Between a robot shoulder's gear and the link that supports it, one part must pass 165 N m continuously and 250 N m at peak. With z = 0 at the gear's output face and +z away from the gear, the output is 75.96 mm across with twelve M4 threads on a 57 mm circle and a 4 mm pin hole on that circle, but the gear's fixed 90 mm case begins only 3 mm behind this face. The link's 105 mm socket has its floor at z = −1 and reaches back over the gear to z = −14, with twelve radial M4 screws at z = −6.1 and a 4.06 mm notch at z = −9.5; beyond the floor it is hollow, 99.6 mm wide. A 20 mm tube is bonded in the centre, wires pass through its 17 mm bore, and 1,000 are needed a year.

The socket lies round the gear's case instead of in front of it, so the hub has to be a cup. I turn it from 7075-T6, for strong threads in a thin wall.

The 104.94 mm rim fills the socket for 13 mm. Inside it a 92 mm bore, 12 mm deep, clears the fixed case by 1 mm a side. The floor has a 76 mm recess, 2 mm deep, that centres on the gear's output, and 6 mm of metal under the screws. The back is 98.4 mm across and lies in the link's hollow.

The thinnest section is the corner between cup and back, 3.5 mm at a radius of 47.6 mm: 250 N m gives 5 MPa in shear. Twelve gear screws at 6.1 kN grip 12 x 6.1 x 0.15 x 28.5 = 313 N m by friction. The relieved pin only sets the angle, and a second, radial pin meets the socket's notch.

The part in CadQuery (millimetres):

```python
"""Shoulder hub. Here the gear's output face lies at z = -76 and +z points into the gear, so the brief's z is -76 - z."""

import cadquery as cq

LEAD = 0.5  # lead-in chamfers
SLIP = 0.03  # a side, off a spigot
BOND = 0.03  # a side, for adhesive
PIN_GRIP = 0.02  # a pressed dowel's hole is reamed so much under size
GAP = 1  # between two links
HUB_PIN_STEP = 1  # the relieved pin's shank is so much thinner than its head, which is caught between hub and gear
KEY_PIN = 8
CLEAR = 4.5
PILOT_DEPTH, HUB_WEB, SOCKET_LAND, GUARD_WALL = 2, 6, 2.5, 1.5
HUB_BACK_PLAY, HUB_BACK_EDGE = 0.8, 3  # of the shoulder's hub in the base joint's stub

mouth = 64
collar, socket_r, collar_screws = 10, 52.5, 12
screw, screws, dowel = 4, 12, 4
case_r = 45
output_r, output_bolt_r, guard_r = 38, 28.5, 10
output_proud = 12

hub_face = -mouth - GAP - collar
socket = collar + GAP + PILOT_DEPTH  # a collar runs on under its ring into the next housing's mouth
collar_screw_at = collar / 2 + 0.1
key_pin_at = socket - dowel / 2 - 2.5
output_z = -mouth - output_proud
guard_low = output_z - HUB_WEB + 1

r, rim, web, bore = socket_r - SLIP, -mouth + PILOT_DEPTH, output_z - HUB_WEB, guard_r - GUARD_WALL
seat = guard_r + BOND
cup, floor, back = case_r + GAP, output_z + PILOT_DEPTH, socket_r - SOCKET_LAND - HUB_BACK_PLAY  # cupped round the gear's bearing, its back lies in the neighbour's stub

hub_outline = [
    # spigot
    (r - LEAD, hub_face), (r, hub_face + LEAD), (r, rim - LEAD), (r - LEAD, rim),
    # cup
    (cup + LEAD, rim), (cup, rim - LEAD), (cup, floor + LEAD), (cup - LEAD, floor),
    # the recess that centres on the gear's output, and the seat of the guard tube
    (output_r + LEAD, floor), (output_r, floor - LEAD), (output_r, output_z),
    (seat + LEAD, output_z), (seat, output_z - LEAD), (seat, guard_low), (bore, guard_low),
    # bore and back
    (bore, web + LEAD), (bore + LEAD, web),
    (back - HUB_BACK_EDGE, web), (back, web + HUB_BACK_EDGE), (back, hub_face),
]


def rim_hole(d, depth, z, angle=0):
    """A cutter that enters the spigot from outside, square to the axis."""
    return (
        cq.Workplane("YZ", origin=(r - depth, 0, z))
        .circle(d / 2)
        .extrude(depth + 0.2)
        .rotate((0, 0, 0), (0, 0, 1), angle)
    )


hub = cq.Workplane("XZ").polyline(hub_outline).close().revolve(360, (0, 0), (0, 1))

# hub face holes
output_face = cq.Workplane("XY", origin=(0, 0, output_z))
hub = hub.cut(
    output_face.polarArray(output_bolt_r, 180 / screws, 360, screws)
    .circle(CLEAR / 2)
    .extrude(-(HUB_WEB + 1))
)
hub = hub.cut(
    cq.Workplane("XY", origin=(output_bolt_r, 0, output_z))
    .circle((dowel - HUB_PIN_STEP - PIN_GRIP) / 2)
    .extrude(-(HUB_WEB + 1))
)

# hub rim holes
for k in range(collar_screws):
    hub = hub.cut(rim_hole(screw, screw + 4, hub_face + collar_screw_at, (k + 0.5) * 360 / collar_screws))
hub = hub.cut(rim_hole(dowel - PIN_GRIP, KEY_PIN, hub_face + key_pin_at))

result = hub
```
